- A rubber track turns this wheel, and the wheel turns half of a cleaning brush. It works at up to 39 rpm, both ways, in sandy chlorinated water.
- Datum: the common axis; z = 0 at the belt's inner edge, outward positive.
- Belt: inside radius 34 mm, teeth 2.8 mm high and pitched 10.69 mm at radius 35.75 mm. Rows lie at z = 0 to 25.4 and 29.1 to 33.
- Plain bush: bore 17.3 mm at z = 0, narrowing 0.5° a side to z = −30. Its outer end is at z = −1.
- Brush: a hexagonal socket, 14 mm across flats at z = −30.5, narrowing 0.5° a side, 15 mm deep.
- Axle: 8 mm, through everything to z = 15, with a 12 mm washer on its end.
- Torque if the brush jams: 4.6 N m.
- Wanted: 40,000 a year.

Wheel, journal and brush drive lie on one axis, so they are one piece and need no joint. Acetal slides on the wet bush without grease, and injection moulding forms the grooves and the hexagon together.

The rim has 21 grooves for the belt and a 2.5 mm flange between its two tooth rows, with 0.6 mm of play each side. The 17 mm journal tapers with its bush and keeps 0.3 mm of play.

The hexagon is 14.1 mm across flats, so it presses into the brush's socket. With the axle's bore through it, 4.6 N m gives about 11 MPa of shear at its thin end.

The body is hollowed from both faces, which keeps web and rim about 3 mm thick. The outer hollow also takes the axle's washer, with 0.3 mm of end play at the web.

The model, in FreeCAD:

```python
"""Rear wheel."""

import math
import FreeCAD as App
import Part
from FreeCAD import Vector

DRAFT = 0.6
WALL = 3  # of a side frame
CORNER_R = 1.5
PLAY = 0.3  # running fit of moulded pieces, on the diameter
REAR_R = 41
TRACK_X = 170
LUG_H = 3.5
BELT = 3.5
TOOTH_H = 2.8
TOOTHED_W = 26
REAR_TEETH = 21
FLANGE_W = 2.5
FRAME_X = 165  # inner face of a side frame
WHEEL_W = 33
BRUSH_END = 138
JOURNAL_D = 17
HEX = 14
AXLE_D, AXLE_END = 8, 185


def tan(angle):
    return math.tan(math.radians(angle))


def polar(r, angle):
    return r * math.cos(math.radians(angle)), r * math.sin(math.radians(angle))


def outline(corners, z=0, inset=0):
    """A closed wire through counterclockwise corners (x, y), at height z and drawn in by inset."""
    points = [Vector(x, y, z) for x, y in corners]
    tips = []
    for k, point in enumerate(points):
        come = point - points[k - 1]
        go = points[(k + 1) % len(points)] - point
        a = Vector(-come.y, come.x, 0).normalize()
        b = Vector(-go.y, go.x, 0).normalize()
        tips.append(point + (a + b) * (inset / (1 + a.dot(b))))
    return Part.makePolygon(tips + tips[:1])


def prism(corners, z0, z1, draft=DRAFT):
    """The outline at z0, drawn to z1 with draft."""
    return Part.makeLoft([outline(corners, z0), outline(corners, z1, abs(z1 - z0) * tan(draft))], True, True)


def post(d, z0, z1, draft=DRAFT):
    """A round boss or hole, d across at z0 and narrowing toward z1; a negative draft widens it."""
    height = abs(z1 - z0)
    return Part.makeCone(d / 2, d / 2 - height * tan(draft), height, Vector(0, 0, z0), Vector(0, 0, z1 - z0))


def turned(profile):
    """A profile in radius and z, revolved."""
    points = [Vector(r, 0, z) for r, z in profile]
    face = Part.Face(Part.makePolygon(points + points[:1]))
    return face.revolve(Vector(0, 0, 0), Vector(0, 0, 1), 360)


def at_height(edges, z):
    """Those of the edges that are circles lying flat at the height."""
    return [e for e in edges if isinstance(e.Curve, Part.Circle)
            and all(abs(p.z - z) < 0.01 for p in e.discretize(5))]


def hexagon(flats):
    return [polar(flats / math.sqrt(3), 60 * k) for k in range(6)]


SEAT = LUG_H + BELT  # from the tips of the lugs to the inside of the belt
FLANGE_END, RIM_DROP = TOOTHED_W + FLANGE_W, TOOTH_H + 1.8  # beyond its flange a wheel clears the second row of teeth
FRAME_FACE = FRAME_X + WALL - TRACK_X


def sprocket(teeth, seat):
    """A wheel's toothed rim, with a groove on x."""
    step, root, corners = 360 / teeth, seat - TOOTH_H - 0.2, []
    for k in range(teeth):
        middle = step * (k + 0.5)
        corners += [polar(r, middle + math.degrees(w / r))
                    for r, w in ((root, -2), (seat - 0.05, -1.1), (seat - 0.05, 1.1), (root, 2))]
    return prism(corners, TOOTHED_W, 0)


PLUG_FACE, SOCKET = BRUSH_END - TRACK_X, 14


def shank(top):
    """The wheel's journal, and the hexagon that drives the brush."""
    return [post(JOURNAL_D, top, PLUG_FACE + 1.5, 0.5),
            prism(hexagon(HEX + 0.1), PLUG_FACE + 2, PLUG_FACE + 1.5 - SOCKET, 0.5)]


def axle_bore(top):
    return post(AXLE_D + PLAY, top, PLUG_FACE - SOCKET, -0.5)


seat, rim, web = REAR_R - SEAT, REAR_R - SEAT - RIM_DROP, AXLE_END - TRACK_X - 0.3

flange = turned([(0, TOOTHED_W), (seat, TOOTHED_W), (seat, FLANGE_END), (rim, FLANGE_END),
                 (rim - 0.1, WHEEL_W - 3), (0, WHEEL_W - 3)])
wheel = sprocket(REAR_TEETH, seat).fuse(flange).removeSplitter()

cavity = turned([(0, -1), (seat - 6.2, -1), (seat - 6.5, WHEEL_W - 6), (19.5, WHEEL_W - 6),
                 (17.5, web - 3), (0, web - 3)])
cavity = cavity.makeFillet(CORNER_R, at_height(cavity.Edges, WHEEL_W - 6))
wheel = wheel.cut(cavity)

recess = turned([(0, web), (15, web), (17.3, WHEEL_W), (0, WHEEL_W)])
recess = recess.makeFillet(CORNER_R, at_height(recess.Edges, web))
wheel = wheel.cut(recess)

boss = post(JOURNAL_D + 1.4, FRAME_FACE + 1.4, web - 1, -DRAFT)
wheel = wheel.fuse(boss).removeSplitter()
# the inside corner between the boss and the web
corner = [e for e in at_height(wheel.Edges, web - 3) if e.Curve.Radius < JOURNAL_D / 2 + 2]
wheel = wheel.makeFillet(CORNER_R, corner)

wheel = wheel.multiFuse(shank(0)).removeSplitter()
wheel = wheel.cut(axle_bore(web)).removeSplitter()

result = wheel
Part.show(result)
```
